A small geared motor raises and lowers a steel fork that carries a test weight. Design the cam between them.

All distances along the shaft are from the motor's mounting face.

- Shaft: 5 mm with two flats 3 mm apart, which run from 4 mm to the shaft's end at 10 mm.
- Fork: a flat steel underside lies on top of the cam. Its flat part begins only at 9.25 mm and continues inward.
- Room: a bracket wall ends at 2 mm, a guard post, screwed in once the cam is on, stands at 14.8 mm with its top 3 mm below the shaft's axis, and there is 11 mm below that axis.

At the top the fork must lie 7 mm above the axis, and half a turn must lower it by 2 mm. It presses with 15 N. The motor gives 34 N mm, so friction matters; grease is allowed. At the top the cam must hold without power. It should push on by hand, with no screw. We need 4,000 a year, for rooms at 10 to 30 °C.

A round eccentric gives the 2 mm with the least fuss: 12 mm across, set 1 mm off the shaft. At the top it stands at dead centre, where the fork's load has no lever arm to turn it back. Lifting takes 15 N x 1 mm = 15 N mm plus rim friction, so I mould it in acetal, which slides well on steel, and grease it.

The fork's flat begins almost where the shaft ends. The cam is therefore 10 mm wide, from 4 to 14 mm, and carries the fork on a rim that reaches past the shaft. The hub fills the first 5.5 mm; beyond it the rim is hollow, with a wall of about 1.6 mm. A small core in the thick side of the hub leaves walls of 1.4 and 1.8 mm there. The rest of the hub stays about 3.4 mm thick and may sink a little, which does no harm, as the fork runs on the rim.

The hole has the shaft's two flats and narrows by half a degree a side, so it grips as it is pushed on. A hole that started at the shaft's own size would grip too hard for a push by hand: it would be 0.1 mm too small where the hub ends, 0.05 mm on average. In acetal, at 2,800 MPa, that gives about 15 MPa over 80 mm², and with a friction of 0.2 about 240 N to push it home. The hole is therefore 0.08 mm larger, 5.08 mm and 3.08 mm across the flats at its mouth, so that only the hub's last millimetre grips. There it is 0.008 mm too small on average, which gives about 2.5 MPa over 13 mm², or about 7 N. The post at 14.8 mm stops the cam from creeping off.

The model, in OpenSCAD:

```openscad
// Cam. z = 0 is its end toward the motor, 4 mm from the motor's mounting face;
// z runs along the shaft, away from the motor. -y points up when the fork is at the top.

$fn = 96;

CAM_D = 12;
CAM_W = 10;
CAM_HUB = 5.5;
THROW = 1;
SHAFT_D = 5;
SHAFT_FLATS = 3;
SHAFT_PLAY = 0.08;  // at the hole's mouth, so that the cam pushes on by hand

eps = 0.01;

function lean(height, angle) = height * tan(angle);

// Drafted round boss or core, d across at z = tip and widening toward z = root.
module boss(place, d, tip, root, draft) {
    translate([place[0], place[1], tip])
        cylinder(h = root - tip, r1 = d / 2, r2 = d / 2 + lean(root - tip, draft));
}

// Core for the shaft with its two flats, narrowing upward; at z = 0 it is larger than the shaft by the play.
module shaft(height, draft) {
    h = height + eps;
    r = (SHAFT_D + SHAFT_PLAY) / 2 + lean(eps, draft);
    flats = SHAFT_FLATS + SHAFT_PLAY + 2 * lean(eps, draft);

    translate([0, 0, -eps])
        intersection() {
            cylinder(h = h, r1 = r, r2 = r - lean(h, draft));
            linear_extrude(height = h, scale = [1, 1 - 2 * lean(h, draft) / flats])
                square([SHAFT_D + 1, flats], center = true);
        }
}

module cam() {
    difference() {
        boss([0, -THROW], CAM_D - 2 * lean(CAM_W, 0.5), 0, CAM_W, 0.5);
        boss([0, -THROW], CAM_D - 3.4, CAM_HUB, CAM_W + eps, 1);
        boss([0, -4], 2.2, 1.5, CAM_HUB + eps, 1);
        shaft(CAM_W, 0.5);  // its draft grips the shaft over the hub's last millimetre
    }
}

cam();
```
